We need the upper half of the magnetic circuit that drives a disk drive's arm. Positions are from the arm's pivot; z is from the lower yoke's upper face.

- Below it hang an arc magnet (radii 14 to 26, 3 thick, centred on 33.5°) and a 4 × 3 round magnet at (27.6,−10.4).
- The coil's top is at z 6.5. Magnet and coil must stay 0.4 apart while the arc magnets attract with 66 N.
- It closes the flux to the lower yoke's free strips: x −14.7 to −11.5, y 12 to 24.5; x 24 to 32.5, y −16.4 to −13.4.
- M2.5 countersunk screw, head 5 across, into a post: (27,18), top z 10.
- A 2.5 pin at (−2.9,20.8) and a 2.5 post at (22.6,−10.75) rise to z 12.
- The arm's hub: radius 8, one corner 11 between −39° and 3°. The cover starts at z 13.
- 2,000,000 a year, in clean air.

One bent plate can be both pole plate and flux return. I stamp it from 2.5 mm low-carbon steel DC01, bend a leg at each end and nickel it.

The legs are 12.3 and 8 mm wide and stand on the lower yoke's free strips, so the magnets' own pull keeps them seated and one screw is enough. The bends have an inner radius of 1.25. The plate's underside lies level with the post at z 10, which leaves 0.5 between magnet and coil, and its top at 12.5 stays under the cover.

As a beam of 53 mm between the legs and 17 mm wide, it sags 66 × 53³ / (48 × 206,000 × 22), less than 0.05 mm.

The countersink is 5.9 across, so the screw's head lies below the surface. The pin passes through a 2.9 hole, and the post through a 3 mm slot that is open at the edge. A throat clears the hub.

The model, in CadQuery:

```python
"""Upper yoke. The arm's pivot is at x 14.5, y 33; z = 0 is the plate's underside, 10 above the lower yoke's upper face."""

import math

import cadquery as cq

SEAT = 8
PIVOT, PARKED, SWING = (14.5, 33, 0), 13, 41
HUB_R = 8
FORK_SPLAY = 13
STOP_PIN_D = 2.5
STOP_D = 5.5
INNER_STOP_AT = 18
YOKE_T = 2.5
YOKE_BEND_R = 1.25
LOWER_TOP, UPPER_Z, YOKE_POST = SEAT + YOKE_T, 20.5, (41.5, 51)
LEFT_LEG_X, LEFT_LEG_Y, RIGHT_LEG_Y, RIGHT_LEG_X = 0.3, (45, 57.3), 16.9, (38.6, 46.6)
YOKE_SCREWS = [(6.5, 51.2), (43, 25.3)]
YOKE_SINK_D = 5.9
YOKE_SCREW_HOLE = 2.9
YOKE_THROAT = [(16.5, 45, 6), (21.3, 42.5, 3), (22.8, 38, 4), (27.2, 34.3, 4), (26.8, 28, 6), (25.7, 24.7, 1.5)]
YOKE_BACK = [(46.6, 27.8, 3), (41.2, 30.5, 3), (39.7, 42.7, 1.5), (49.3, 50.6, 5), (42.6, 58.8, 5), (35.2, 52.3, 1.5), (28, 57.6, 15), (19.5, 61, 3), (15.5, 57.3, 2)]

STOP_OFFSET = HUB_R + STOP_D / 2
INNER_STOP = (cq.Location(PIVOT, (0, 0, 1), PARKED + SWING + FORK_SPLAY)
              * cq.Location((INNER_STOP_AT, STOP_OFFSET, 0))).toTuple()[0]


def rounded(corners):
    """A face through corners (x, y, radius)."""
    points = [c[:2] for c in corners]
    face = cq.Sketch().polygon([*points, points[0]])
    for x, y, radius in corners:
        if radius:
            face = face.vertices(cq.selectors.NearestToPointSelector((x, y, 0))).fillet(radius).reset()
    return face


def flange(thickness, radius, height, width):
    """A leg bent down from a sheet that has its top on z = 0 and ends at x = 0."""
    out = radius + thickness
    s = math.sqrt(0.5)
    return (
        cq.Workplane("XZ")
        .moveTo(0, 0)
        .threePointArc((out * s, out * s - out), (out, -out))
        .lineTo(out, -height)
        .lineTo(radius, -height)
        .lineTo(radius, -out)
        .threePointArc((radius * s, radius * s - out), (0, -thickness))
        .close()
        .extrude(width / 2, both=True)
    )


LEG_H, LEG_OUT = UPPER_Z + YOKE_T - LOWER_TOP, YOKE_BEND_R + YOKE_T
YOKE_LEGS = [((LEFT_LEG_X + LEG_OUT, sum(LEFT_LEG_Y) / 2), 180, LEFT_LEG_Y[1] - LEFT_LEG_Y[0]),
             ((sum(RIGHT_LEG_X) / 2, RIGHT_LEG_Y + LEG_OUT), -90, RIGHT_LEG_X[1] - RIGHT_LEG_X[0])]
NOTCH_X = RIGHT_LEG_X[0] - STOP_PIN_D - 0.5
UPPER_EDGE = [(LEFT_LEG_X + LEG_OUT, LEFT_LEG_Y[0], 0), *YOKE_THROAT, (NOTCH_X, 20, 1.3), (NOTCH_X, 24.3, 1.4), (RIGHT_LEG_X[0], 24.3, 1.4),
              *[(x, RIGHT_LEG_Y + LEG_OUT, 0) for x in RIGHT_LEG_X], *YOKE_BACK, (LEFT_LEG_X + LEG_OUT, LEFT_LEG_Y[1], 0)]
UPPER_HOLES = [(*YOKE_SCREWS[0], 3.2), (*INNER_STOP[:2], STOP_PIN_D + 0.4), (19, 57.8, 2), (43.7, 25.3, 2.2)]

yoke = cq.Workplane("XY").placeSketch(rounded(UPPER_EDGE)).extrude(YOKE_T)
for (x, y), turn, width in YOKE_LEGS:
    leg = flange(YOKE_T, YOKE_BEND_R, LEG_H, width)
    yoke = yoke.union(leg.rotate((0, 0, 0), (0, 0, 1), turn).translate((x, y, YOKE_T)))

yoke = (
    yoke.faces(">Z")
    .workplane(origin=(*YOKE_POST, YOKE_T))
    .cskHole(YOKE_SCREW_HOLE, YOKE_SINK_D, 90)
)
for x, y, d in UPPER_HOLES:
    yoke = yoke.faces(">Z").workplane(origin=(x, y, YOKE_T)).hole(d)

result = yoke
```
